One pod of an inspection head holds its instruments on this part, which slides in from the open end. x runs back from the tilt axis, y in from the inner face of the pod's end wall, and heights count from the axis.

- Four M4 screws, on the diagonals of a 40 mm circle about the axis, come through the end wall from a hub and need threads; the hub's hollow neck, 26 mm across, comes in between them.
- Pod inside: floor at -36.5, x from -95 to 97.5, but bevels along its lower edges leave the floor flat only from x -92 to 92; cover bosses begin at y = 114.5.
- Undersides at -33.4, M3: zoom camera at x -70 and -20, y 35.5 and 65.5; thermal camera's posts at x -72 and -52, y 104.5; lamp's heat sink at x -85, y 11.5 and 19.5; network switch at x 32 and 80, y 69.5.
- 0.4 kg in all; 3 W of lamp heat.
- Low weight matters. 60 a year.

There are 3.1 mm between the instruments and the pod's floor, so I use 3 mm sheet. 5052 bends without cracking and spreads the lamp's heat.

One bend does the job. The floor is 182 mm long and ends 2 mm short of the cover's bosses. A tab 60 mm wide turns up against the end wall, with a 26.6 mm hole for the hub's neck and four clinch nuts for its screws. The plastic wall is then clamped between hub and metal, and the instruments hang on metal.

The fit underneath sets the bend's tolerance: 0.1 mm is left there, and a bend half a degree open would drop the floor's far end by 0.9 mm, into the plastic. So the drawing asks for 89 to 90 degrees between tab and floor, and this end can only stand high. At 89 degrees that is 1.9 mm, and the cameras' pictures lean by one degree.

The 0.4 kg, about 55 mm out, bends the tab's root with 0.22 N m: 2.4 MPa on 60 x 3 mm. The floor has strength to spare, so four windows between the screws take out 59 g.

Camera, posts and heat sink are screwed from below with countersunk heads, as there is no room for others. The network switch screws down from above into tapped holes. Laser cutting gives outline and windows without tooling.

The model, in CadQuery:

```python
"""Camera tray. y counts from the middle of the head, so the inner face of the pod's end wall lies at y = 70.5; x and z are as in the brief."""

import math
import cadquery as cq

CLEAR = {3: 3.4, 4: 4.5, 5: 5.5, 6: 6.6, 8: 9.0}
CLINCH_HOLE = {3: 4.2, 4: 5.4}
WINDOW_R = 6  # in the corners of windows
WALL = 2.5
PLAY = 0.1
EAR = 4
NETWORK_SWITCH = (40, 30, 12)
NETWORK_SWITCH_AT = (56, 140)
HUB_PCD = 40
POD_HUB_OUTSIDE = [(32, 64.5), (49, 68), (26, 84)]
POD_HALF = 100
POD_H = 39
POD_IN = 68
POD_FRONT_T = 5
TRAY_T, TRAY_HALF, TRAY_OUT, TRAY_TOP = 3, 91, 183, 26
TRAY_WINDOWS = [(-62, -28, 104, 162), (-10, 22, 94, 172), (36, 82, 86, 118), (40, 72, 128, 174)]
TRAY_Z = -POD_H + WALL + PLAY
TRAY_FACE = TRAY_Z + TRAY_T
ZOOM_Y = 121
THERMAL_Y = 175
LAMP_Y = 86
ZOOM_SCREWS, THERMAL_SCREWS = [(x, ZOOM_Y + y) for x in (-70, -20) for y in (-15, 15)], [(x, THERMAL_Y) for x in (-72, -52)]
LAMP_T = 2
SINK_W = 16


def polar(r, degrees):
    return r * math.cos(math.radians(degrees)), r * math.sin(math.radians(degrees))


def window(x0, x1, y0, y1, start, end, radius=WINDOW_R):
    return (
        cq.Workplane("XY", origin=((x0 + x1) / 2, (y0 + y1) / 2, start))
        .rect(x1 - x0, y1 - y0)
        .extrude(end - start)
        .edges("|Z")
        .fillet(radius)
    )


def ears(size, at=(0, 0)):
    """Where the two screws of a boxed unit lie."""
    return [(at[0] + side * (size[0] / 2 + EAR), at[1]) for side in (-1, 1)]


TRAY_WALL, TRAY_TAB, TRAY_CABLE_HOLE = POD_IN + WALL, 30, POD_HUB_OUTSIDE[2][0] + 0.6
SINK_X = POD_FRONT_T + LAMP_T + SINK_W / 2 - POD_HALF
SINK_SCREWS = [(SINK_X, LAMP_Y + y) for y in (-4, 4)]


def tray():
    """A floor, and a tab bent up to the hub; 89 to 90 degrees between them, as an open bend would drop the floor on to the pod's."""
    bend = (TRAY_WALL + 2 * TRAY_T, TRAY_Z + 2 * TRAY_T)
    inner, outer = [(bend[0] + u, bend[1] + v) for u, v in (polar(TRAY_T, 225), polar(2 * TRAY_T, 225))]
    floor = cq.Workplane("XY", origin=(-TRAY_HALF, bend[0], TRAY_Z)).box(
        2 * TRAY_HALF, TRAY_OUT - bend[0], TRAY_T, centered=False
    )
    tab = (
        cq.Workplane("YZ", origin=(-TRAY_TAB, 0, 0))
        .moveTo(TRAY_WALL, TRAY_TOP)
        .lineTo(TRAY_WALL + TRAY_T, TRAY_TOP)
        .lineTo(TRAY_WALL + TRAY_T, bend[1])
        .threePointArc(inner, (bend[0], TRAY_FACE))
        .lineTo(bend[0], TRAY_Z)
        .threePointArc(outer, (TRAY_WALL, bend[1]))
        .close()
        .extrude(2 * TRAY_TAB)
    )
    return (
        floor.union(tab)
        .copyWorkplane(cq.Workplane("XZ", origin=(0, TRAY_WALL, 0)))
        .circle(TRAY_CABLE_HOLE / 2)
        .cutBlind(-TRAY_T)
        .polarArray(HUB_PCD / 2, 45, 360, 4)
        .circle(CLINCH_HOLE[4] / 2)
        .cutBlind(-TRAY_T)
    )


sheet = tray()
for span in TRAY_WINDOWS:
    sheet = sheet.cut(window(*span, TRAY_Z, TRAY_FACE))

# countersunk from below; on the YX plane the local x runs along y
sheet = (
    sheet.copyWorkplane(cq.Workplane("YX", origin=(0, 0, TRAY_Z)))
    .pushPoints([(y, x) for x, y in ZOOM_SCREWS + THERMAL_SCREWS + SINK_SCREWS])
    .cskHole(CLEAR[3], 2 * 1.12 * 3, 90)  # ISO 10642
)
sheet = (
    sheet.copyWorkplane(cq.Workplane("XY", origin=(0, 0, TRAY_FACE)))
    .pushPoints(ears(NETWORK_SWITCH, NETWORK_SWITCH_AT))
    .hole(3, TRAY_T)
)

result = sheet
```
